This base, 60 a year, carries a wafer inspection machine's lower scanning slide on a granite riser, where temperature drifts by a few kelvin. In mm from motor end, centreline and riser, the stone has M4 threads at 100, 300, 500 and 700, ±10; 9 wide guide rails run from 70 to 775 at ±23, 12 up, with 3.5 holes every 20 from 85; a motor block, 66 wide, sits 12 up on the first 64, with 4.5 holes at 12 and 36, ±27, and a 41 wide stem down to 6; an 84 wide plate closes the end at 780, with 3.4 holes at ±38, 5 and 16 up. Carriages reach ±33, the saddle passes 22 up, two M5 × 0.5 sensors watch the carriages from one side at 107.5 and 744.5, 16.5 up, an encoder tape lies on the other side, and thrust peaks at 540 N.

Temperature picks the material. Over the 600 mm between the outer fixings, aluminium would outgrow granite by 600 × (23.5 - 7) × 10⁻⁶ = 10 µm per kelvin and bend the rails. Grey iron outgrows it by about 2. It is milled from GJL-300 bar and nickel plated against rust.

The section is a trough 84 wide with a 12 floor and 8 walls. The floor holds the rails' 70 M3 threads and sinks the eight M4 heads by 5, between the rails. A 1 mm ledge beside one rail gives it a straight edge to be set against; the other is aligned to it.

The walls leave the carriages 1 mm at each side and end at 21, 1 under the saddle. One carries the sensors' threads, and both end in M3 threads for the end plate. At the motor end a pocket, 42 wide and 7 deep, takes the block's stem.

The part in CadQuery (millimetres):

```python
"""X base."""

import cadquery as cq


def grid(us, vs):
    return [(u, v) for u in us for v in vs]


def pair(half, middle=0):
    return (middle - half, middle + half)


CLEAR = {4: 4.5}
HEAD = {4: 7}
BUFFER_H = 12
STAGE_W = 84
STAGE_FLOOR = 12
STAGE_WALL = 8
STAGE_WALL_Z = 21
SADDLE_L = 100
FIXING_Y = 10
RAIL_Y = 23
RAIL_X = 70
RAIL_PITCH = 20
CARRIAGES = grid(pair(28), pair(RAIL_Y))
BLOCK_L = 64
BLOCK_STEM = 41
BLOCK_SCREWS = grid((12, 36), pair(27))
END_PLATE_HOLES = grid(pair(38), (5, 16))
LONG_BUFFER_H = 20
SENSOR_D = 5
SENSOR_Z = 16.5
CARRIAGE_STEEL = 30  # a carriage's length between its plastic end caps
STEM_POCKET_Z = 5
DATUM_EDGE = 1

length, overrun = 780, 14
fixings = grid((100, 300, 500, 700), pair(FIXING_Y))
rail_screws = grid(range(RAIL_X + 15, length - 10, RAIL_PITCH), pair(RAIL_Y))
inside = STAGE_W / 2 - STAGE_WALL


def sensor_places():
    """A carriage's steel covers each sensor's whole face from the start of the overrun until the saddle meets its buffer."""
    inset = SADDLE_L / 2 - CARRIAGES[-1][0] - CARRIAGE_STEEL / 2 + SENSOR_D / 2 + overrun
    return [(x, SENSOR_Z) for x in (BLOCK_L + LONG_BUFFER_H + inset, length - BUFFER_H - inset)]


def datum_edge(end):
    """The ledge against which one rail is set."""
    return [(BLOCK_L + 2, inside), (RAIL_X + 30, RAIL_Y + 4.5), (end, RAIL_Y + 4.5)]


floor = cq.Workplane("XY", origin=(0, 0, STAGE_FLOOR))
inner_wall = cq.Workplane("XZ", origin=(0, inside, 0))
end_face = cq.Workplane("YZ", origin=(length, 0, 0))

channel = floor.box(length, 2 * inside, STAGE_WALL_Z - STAGE_FLOOR, centered=(False, True, False))
stem_pocket = (
    cq.Workplane("XY", origin=(-10, 0, STEM_POCKET_Z))
    .box(BLOCK_L + 15, BLOCK_STEM + 1, STAGE_FLOOR - STEM_POCKET_Z, centered=(False, True, False))
    .edges("|Z")
    .fillet(5)
)

base = (
    cq.Workplane("XY")
    .box(length, STAGE_W, STAGE_WALL_Z, centered=(False, True, False))
    .cut(channel)
    .copyWorkplane(floor)
    .polyline([*datum_edge(length), (length, inside)])
    .close()
    .extrude(DATUM_EDGE)
    .cut(stem_pocket)
)
base = base.copyWorkplane(inner_wall).pushPoints(sensor_places()).hole(SENSOR_D)
base = base.copyWorkplane(floor).pushPoints(rail_screws).hole(3)
base = base.copyWorkplane(floor).pushPoints(BLOCK_SCREWS).hole(4)
# Counterbores that sink a cap screw's head just under the face.
base = base.copyWorkplane(floor).pushPoints(fixings).cboreHole(CLEAR[4], HEAD[4] + 1, 4 + 1)
base = base.copyWorkplane(end_face).pushPoints(END_PLATE_HOLES).hole(3, 11)

result = base
```
